The tow handle of a ball machine folds forward at two hinges. Each hinge is a pair of shells closed round the tubes; this is the right-hand shell.

- Datum: the fold axis, handle upright, in the tubes' middle plane.
- Tubes: 14 across the machine and 22 front to back, with corners of 3 mm radius. The fixed leg comes from below and ends 9 above the axis. The handle's tube starts 17 above it.
- Fold pin 5 mm, on the axis. Rivets, 4 mm, through the handle's tube at 27 and 45 above.
- A sprung 8 mm button in the leg, 38 below the axis, locks the handle upright.
- The handle folds 86° forward and must stop there, and also when upright.
- Tipping the machine pulls the grip rearward with 60 N, 579 above the axis, shared by four shells.
- 4,000 a year.

The shell has to grip one tube, let the other swing and stop it twice, which is cheap only as a moulding. I use glass-filled nylon with 2.4 mm walls. The shell is 34 wide, reaches from 50 below the axis to 55 above, and is open on the side where the pair meets.

Above the axis, ribs hold the handle's tube with 0.1 play, and the rivets clamp it. Below, the front is open so that the leg can swing out.

The rear wall ends in a ledge that bears on the leg when the handle is upright. The tipping pull gives each shell 60 × 0.579 / 4 = 8.7 N m, or 180 N on that ledge 48 below the axis. It presses on the leg's flat at about 15 MPa, and the lock button is spared. The front wall starts 10 above the axis, just where it meets the leg at 86° of fold.

The model, in FreeCAD:

```python
"""Right hinge half. The origin is on the fold axis, y points up, and z = 0 is the tubes' middle plane, where the shell is open.
It is drawn with x to the rear and mirrored at the end, so in the finished part x points to the front."""

from math import radians, sin, sqrt, tan
import FreeCAD as App
import Part
from FreeCAD import Vector

FOLD = 86
TUBE = (14, 22)
BOW_START = 17
HINGE_DEEP, HINGE_ENDS, HINGE_WALL, HINGE_RIVETS, LOCK_DROP, LOCK_D = 34, (-50, 55), 2.4, (27, 45), 38, 8
RIVET_GRIP = TUBE[0] + 0.4 + 2 * HINGE_WALL
TINY = 0.001


def rounded(corners, inset=0, z=0):
    """A wire with square corners (x, y, radius), counterclockwise, moved inward by inset. Inward corners become round as they move."""
    points = [Vector(px, py, z) for px, py, r in corners]
    bends = []
    for i, (px, py, r) in enumerate(corners):
        p = points[i]
        u = (p - points[i - 1]).normalize()
        v = (points[(i + 1) % len(points)] - p).normalize()
        turn = 1 if u.cross(v).z > 0 else -1
        p = p + (v - u) * (turn * inset)
        if turn < 0:
            r = max(r, TINY) + inset
        elif r:
            r = r - inset
        bends.append((p - u * r, p + (v - u) * (r * (1 - 1 / sqrt(2))), p + v * r, r))
    edges = []
    for i, (start, middle, end, r) in enumerate(bends):
        if r:
            edges.append(Part.Arc(start, middle, end).toShape())
        edges.append(Part.LineSegment(end, bends[(i + 1) % len(bends)][0]).toShape())
    return Part.Wire(edges)


def tapered(corners, height, taper):
    """A block on z = 0 that narrows upward by taper degrees on each side."""
    return Part.makeLoft([rounded(corners), rounded(corners, height * tan(radians(taper)), height)], True, True)


def bore(d, y, z0, z1):
    return Part.makeCylinder(d / 2, z1 - z0, Vector(0, y, z0))


def hinge_rooms():
    """The seat of the handle's tube and the hollows between the ribs. Below the pivot the leg swings out through the open front; x points to the rear here, before the mirroring."""
    x, (low, high), tube = HINGE_DEEP / 2, HINGE_ENDS, TUBE[1] / 2 + 0.1
    inner, ribs = x - HINGE_WALL, [BOW_START + 1, (BOW_START + high) / 2, high - HINGE_WALL]
    stop = TUBE[1] / 2 / sin(radians(FOLD)) - inner / tan(radians(FOLD)) + 0.05       # the front wall meets the leg when the handle is folded
    rooms = []
    for room in ([(-x - 2, low - 2), (tube, low - 2), (tube, low + 3), (inner, low + 3), (inner, ribs[0]), (-inner, ribs[0]), (-inner, stop), (-x - 2, stop)],
                 [(-tube, 0), (tube, 0), (tube, high + 2), (-tube, high + 2)],
                 *[[(-inner, a + 2), (inner, a + 2), (inner, b - 1), (-inner, b - 1)] for a, b in zip(ribs, ribs[1:])]):
        rooms.append(tapered([(*corner, 0) for corner in room], RIVET_GRIP / 2 - HINGE_WALL, 0.5))
    return rooms[0].multiFuse(rooms[1:]).removeSplitter()


x, (low, high) = HINGE_DEEP / 2, HINGE_ENDS

# the outside is symmetric: one side is drawn and mirrored
side = tapered([(-x, low, 0), (x, low, 4), (x, high, 6), (-x, high, 0)], RIVET_GRIP / 2, 1)
side = side.common(Part.makeBox(x + 1, high - low + 2, RIVET_GRIP, Vector(0, low - 1, -1)))
half = side.fuse(side.mirror(Vector(0, 0, 0), Vector(1, 0, 0))).removeSplitter()
half = half.makeFillet(1.5, [e for e in half.Edges if e.CenterOfMass.z > RIVET_GRIP / 2 - 0.01])

half = half.cut(hinge_rooms())
for y, d in ((0, 5.1), (-LOCK_DROP, LOCK_D + 0.2), *((y, 4.1) for y in HINGE_RIVETS)):
    half = half.cut(bore(d, y, 0, RIVET_GRIP / 2 + 1))

result = half.removeSplitter().mirror(Vector(0, 0, 0), Vector(1, 0, 0))
Part.show(result)
```
